Seven push buttons on the side of a robot's connection box let its joints sag when pressed, so nobody may lean on them by accident. Design the guard that holds a clear pane in front of them. A fitter draws the pane up and out to use the buttons.

The box wall is flat and upright. From the middle button, the row runs level at 24 mm pitch. The buttons are 16 mm across and stand 11 mm proud of the wall. Two M4 threads are ready 66 mm to either side and 36.5 mm below.

The pane is 198 wide, 73 high and 3 mm thick, with a finger tab on top. A foam strip, 176 × 28 × 3 mm, seals round the buttons and must be squeezed to 2 mm. The box ends 61 mm above the row. Coolant splashes. Volume: 40 a year.

The guard needs a deep slot open only at the top and a pocket in its back. Moulding that takes a tool with slides, which 40 a year cannot repay. Printed in PA12 powder, it comes out in one piece.

The frame is 222 × 84 × 22 mm. Its slot holds the pane with 0.3 mm of play on each face and starts 15.7 mm off the wall, so the buttons keep almost 5 mm of air. The front opening is 190 × 54 mm. It overlaps the pane by 4 mm at the sides and bottom, so the pane can leave only upward.

A 4 mm floor lies on the wall, with a 17.5 mm hole for each button. The pocket cut into its back is 2 mm deep and leaves 2 mm of floor, so the 3 mm foam is squeezed to the right height as long as the frame lies flat. Two M4 screws sit below the slot with their heads sunk 7 mm.

Alone, these two screws can't be trusted to keep it flat. The foam pushes 42 mm above the frame's lower edge and they pull only 5.5 mm above it, so they need 7.6 times the foam's force; as the PA12 creeps under their heads, the top tips off the wall and the seal opens. So two more M4 screws go through the 4 mm floor, 60 mm to either side of the middle button and 21 mm above it. The foam then pushes between the two pairs: the upper one takes 63% of its force, the lower one 37%. In the upper corners the screws would stand 210 mm apart and let the frame's middle bow off the wall.

The upper two are M4 × 12 with button heads, which stand 2.2 mm above the floor and stay more than 9 mm behind the pane. The box's designer is asked for two M4 threads to match, 10 mm deep and blind, so that no coolant gets in through them.

The model, in build123d:

```python
"""Window frame. Guards the brake release buttons; the pane is drawn up out of its slot to reach them.

Drawn lying on its back: the wall is z = 0, the middle button is at the origin, and +y points up on the box."""

import math
from collections import namedtuple
from functools import cache
from build123d import *

PITCH = {3: 0.5, 4: 0.7, 5: 0.8, 6: 1, 8: 1.25, 10: 1.5, 12: 1.75, 16: 2, 20: 2.5}
CORE_DRILL = {3: 2.5, 4: 3.3, 5: 4.2, 6: 5, 8: 6.8, 10: 8.5, 12: 10.2, 16: 14, 20: 17.5}
CLEARANCE = {3: 3.4, 4: 4.5, 5: 5.5, 6: 6.6, 8: 9, 10: 11, 12: 13.5, 16: 17.5, 20: 21, 24: 26}
FRAME, FRAME_OPENING, PANE = (222, 84, 22), (190, 54), (198, 73, 3)
FRAME_HOLES = [(-66, -36.5), (66, -36.5)]
FLOOR_HOLES = [(-60, 21), (60, 21)]  # above the foam, which so pushes between two pairs of screws
BUTTON_D, BUTTON_PITCH, BUTTONS = 16, 24, 7
BUTTON_GASKET, BUTTON_GASKET_GAP = (176, 28, 3), 2


def up(z, x=0, y=0):
    return Plane((x, y, z), (1, 0, 0), (0, 0, 1))


def moved(plane, x=0, y=0, z=0, turn=0):
    return Plane(plane.location * Pos(x, y, z) * Rot(0, 0, turn))


def spots(plane, points):
    return [moved(plane, x, y) for x, y in points]


def outline(plane, points, radius=0):
    with BuildSketch(plane) as sketch:
        area = sum(a[0] * b[1] - b[0] * a[1] for a, b in zip(points, points[1:] + points[:1]))
        Polygon(*(points if area > 0 else points[::-1]), align=None)
        if radius:
            fillet(sketch.vertices(), radius)
    return sketch.sketch


def rectangle(x0, x1, y0, y1):
    return [(x0, y0), (x1, y0), (x1, y1), (x0, y1)]


def centred(length, width):
    return rectangle(-length / 2, length / 2, -width / 2, width / 2)


def prism(plane, points, height, radius=0, taper=0, mode=Mode.ADD):
    return extrude(outline(plane, points, radius), height, dir=plane.z_dir, taper=taper, mode=mode)


def block(plane, length, width, height, radius=0, taper=0, mode=Mode.ADD):
    return prism(plane, centred(length, width), height, radius, taper, mode)


def turned(plane, profile, mode=Mode.ADD):
    """A profile of (radius, height) turned about the plane's normal."""
    return revolve(outline(Plane(plane.origin, plane.x_dir, -plane.y_dir), profile), Axis(plane.origin, plane.z_dir), mode=mode)


Hole = namedtuple("Hole", "plane d depth kind sink sink_depth pitch", defaults=("clear", 0, 0, 0))


def cleared(planes, d, depth, sink=0, sink_depth=0):
    return [Hole(p, CLEARANCE[d], depth, "clear", sink, sink_depth) for p in planes]


def pilot_depth(hole):
    return hole.depth + math.ceil(2 * hole.pitch)


def core_drill(hole):
    return CORE_DRILL[hole.d] if hole.pitch == PITCH[hole.d] else hole.d - hole.pitch


def hole_profile(hole):
    r = hole.d / 2
    if hole.kind == "tap":
        core = core_drill(hole) / 2
        return [(r, 0), (r, -hole.depth), (core, -hole.depth), (core, -pilot_depth(hole))]
    if hole.sink_depth:
        return [(hole.sink / 2, 0), (hole.sink / 2, -hole.sink_depth), (r, -hole.sink_depth), (r, -hole.depth)]
    if hole.sink:
        return [(hole.sink / 2, 0), (r, r - hole.sink / 2), (r, -hole.depth)]
    return [(r, 0), (r, -hole.depth)]


@cache
def hole_tool(profile):
    with BuildPart() as tool:
        turned(Plane.XY, [(0, 0.5), (profile[0][0], 0.5), *profile[profile[0][0] == profile[1][0]:], (0, profile[-1][1])])
    return tool.part.solid()


def drill(holes):
    add([hole_tool(tuple(hole_profile(h))).moved(h.plane.location) for h in holes], mode=Mode.SUBTRACT)


BUTTON_X = [BUTTON_PITCH * (k - BUTTONS // 2) for k in range(BUTTONS)]
FRAME_FLOOR, FRAME_SINK = 4, 7
PANE_Z, PANE_Y, PANE_PLAY = FRAME[2] - PANE[2] - 3, (FRAME[1] - PANE[1]) / 2, 0.3

with BuildPart() as frame:
    block(Plane.XY, *FRAME, 6)
    chamfer(frame.edges().group_by(Axis.Z)[-1], 1.5)
    block(up(FRAME_FLOOR), *FRAME_OPENING, FRAME[2], 3, mode=Mode.SUBTRACT)
    block(Plane.XY, BUTTON_GASKET[0] + 2, BUTTON_GASKET[1] + 2, BUTTON_GASKET_GAP, 4, mode=Mode.SUBTRACT)
    block(up(PANE_Z - PANE_PLAY, 0, PANE_Y + 1), PANE[0] + 2 * PANE_PLAY, PANE[1] + 2, PANE[2] + 2 * PANE_PLAY, mode=Mode.SUBTRACT)
    drill([Hole(up(FRAME_FLOOR, x), BUTTON_D + 1.5, FRAME_FLOOR + 1) for x in BUTTON_X])
    drill(cleared(spots(up(FRAME[2]), FRAME_HOLES), 4, FRAME[2] + 1, 7.6, FRAME_SINK))
    drill(cleared(spots(up(FRAME_FLOOR), FLOOR_HOLES), 4, FRAME_FLOOR + 1))

result = frame.part
```
